- Two of these carry an 87 kg cylindrical radiation shield, one at each end, above a steel deck.
- Datum: the shield's horizontal axis, in the shoulder at its end.
- Shield: a neck of 120 mm diameter stands 15 mm out from the shoulder. Four M8 threads lie round it on a 142 mm circle, at 45 degrees.
- Deck: its top is 159 mm below the axis, with 9 mm holes 70 mm to each side, 7.5 mm out from the shoulder.
- A detector with an M10 thread belongs beside one neck, 74 mm from the axis at its height.
- At the detector's end, three leads of 3 to 5 mm run through this part, parallel to the axis: 129 mm below it, and 2 to 26 mm to the detector's side.
- Another part bolts to the shield's end face, so this part may not stand proud of the neck; screw heads beside it may.
- Load on each: 430 N down, and 75 N in any level direction on a 10 degree slope.
- 120 a year.

The loads are small for any metal plate. What decides is the weight high up in a mobile unit, and the room for threads. I cut the bracket from 15 mm aluminium 6061-T6, about 1.1 kg. In steel it would weigh three times as much.

The thickness equals the neck's length, so the outer face is flush with the shield's end. It also leaves 3.5 mm beside each M8 thread that runs 20 mm up into the lower edge. Even if the plate stood alone, 75 N at 159 mm would give under 4 MPa beside the window.

The bore is 120.4 mm, an easy fit on the neck. The plate is 184 mm wide, with 70 mm radii on top, and a 96 x 50 mm window takes out metal between the feet. It also lets the three leads through, with 10 mm to spare below them, so it must stay. Both brackets get the detector's thread, so one drawing serves both ends. It is all flat laser work, then drilling and tapping in a jig.

CAD program (FreeCAD, mm):

```python
"""Safe bracket."""

import FreeCAD as App
import Part
from FreeCAD import Vector
from math import cos, radians, sin

DECK_Z = 740
DECK_T = 8
DECK_TOP = DECK_Z + DECK_T
WIRE_Z = 907
NECK_D = 120
NECK_LENGTH = 15
SAFE_BOLT_CIRCLE = 142
SAFE_FOOT_X, DETECTOR_X = 70, -74
PITCH = {3: 0.5, 4: 0.7, 5: 0.8, 6: 1, 8: 1.25, 10: 1.5, 12: 1.75}
CLEARANCE = {3: 3.4, 4: 4.5, 5: 5.5, 6: 6.6, 8: 9, 10: 11}
UP = Vector(0, 0, 1)
FORWARD = Vector(0, -1, 0)


def at_height(z, points):
    return [Vector(x, y, z) for x, y in points]


def round_about(diameter, count, start=0, x=0, y=0):
    return [(x + diameter / 2 * cos(a), y + diameter / 2 * sin(a)) for a in (radians(start + 360 * k / count) for k in range(count))]


def pair(x, y):
    return [(x, y), (-x, y)]


def drilled(shape, places, diameter, depth, normal=UP):
    """The shape with holes at these places, in a face that looks along normal."""
    return shape.cut([Part.makeCylinder(diameter / 2, depth, place, normal * -1) for place in places])


def tapped(shape, places, size, depth, normal=UP):
    """Blind threads, drilled three pitches deeper."""
    pitch = PITCH[size]
    shape = drilled(shape, places, size, depth, normal)
    return drilled(shape, places, round(size - pitch, 1), depth + 3 * pitch, normal)


def upright_edges(box):
    """The four edges of a plate-thick box that run along z."""
    return [e for e in box.Edges if abs(e.CenterOfMass.z - NECK_LENGTH / 2) < 1e-6]


SAFE_BOLTS = round_about(SAFE_BOLT_CIRCLE, 4, 45)


def make_safe_bracket():
    """Its origin lies on the shield's axis, in the face that meets the shoulder. The plate lies flat here: z runs out along that axis, and y points up in use."""
    drop = WIRE_Z - DECK_TOP
    bracket = Part.makeBox(184, 92 + drop, NECK_LENGTH, Vector(-92, -drop, 0))
    bracket = bracket.makeFillet(70, [e for e in upright_edges(bracket) if e.CenterOfMass.y > 0])
    neck = Part.makeCylinder(NECK_D / 2 + 0.2, NECK_LENGTH)
    window = Part.makeBox(96, 50, NECK_LENGTH, Vector(-48, 42 - drop - 25, 0))
    window = window.makeFillet(12, upright_edges(window))
    bracket = bracket.cut([neck, window])
    bracket = drilled(bracket, at_height(NECK_LENGTH, SAFE_BOLTS), CLEARANCE[8], NECK_LENGTH)
    bracket = drilled(bracket, at_height(NECK_LENGTH, [(DETECTOR_X, 0)]), 10, NECK_LENGTH)
    return tapped(bracket, at_height(NECK_LENGTH / 2, pair(SAFE_FOOT_X, -drop)), 8, 20, FORWARD)


result = make_safe_bracket()
Part.show(result)
```
